The warning beacon on a survey boat bolts to a 2 mm aluminium deck over a sealed buoyancy tank. It needs something to screw into from above.
- Datum: beacon axis at the deck's underside; x to port, y aft, z up.
- Four M4 screws at x ±22, y ±36 mm reach z -5.2 mm.
- A 16 mm cable conduit passes through on the axis and is welded in.
- A membrane vent at x 0, y 30 mm lets the tank breathe. Its M12 x 1.5 thread reaches z -6.75 mm and it seals on the surface around its hole.
- The four screw holes must not open the tank, which cannot be reached after welding.
- Someone may lift the boat by the beacon: 160 N upward on its axis.
- Yearly need: 30. It is welded to the deck and sees damp air.

Blind threads need thickness, and the weld needs a compatible alloy, so this is a laser-cut 12 mm plate of 5052-H32.

The M4 holes are 7.5 mm deep. They clear the screw tips by 2.3 mm and leave 4.5 mm of metal over the tank. Lifting by the beacon puts 160/4 = 40 N on each screw, which 5.2 mm of engaged thread carries easily.

Only two openings go right through. The vent's M12 x 1.5 thread has more length than the vent uses, and the flat face around it takes the seal. The conduit hole is 16.2 mm, close enough to locate the tube and weld round it.

The outline is 64 x 92 mm, which puts every screw centre 10 mm from the nearest edges and leaves 10 mm beyond the vent hole. Corners of 10 mm radius let the weld run round without stopping.

The part in CadQuery (millimetres):

```python
"""Beacon backing."""

import cadquery as cq

ROOT_GAP = 0.2  # at every welded seam
PORT_D = 12
BEACON_BACKING = (64, 92, 12)
BACKING_THREAD = 7.5
BEACON_BOLT_SPAN = (44, 72)
TANK_VENT_AT = (0, 30)
CONDUIT_D = 16

plate = (
    cq.Workplane("XY")
    .rect(*BEACON_BACKING[:2])
    .extrude(-BEACON_BACKING[2])
    .edges("|Z")
    .fillet(10)
    .faces(">Z")
    .workplane(origin=(0, 0, 0))
    .hole(CONDUIT_D + ROOT_GAP)
    .pushPoints([TANK_VENT_AT])
    .hole(PORT_D)  # M12 x 1.5
    .rarray(*BEACON_BOLT_SPAN, 2, 2)
    .hole(4, BACKING_THREAD)  # M4
)

result = plate
```
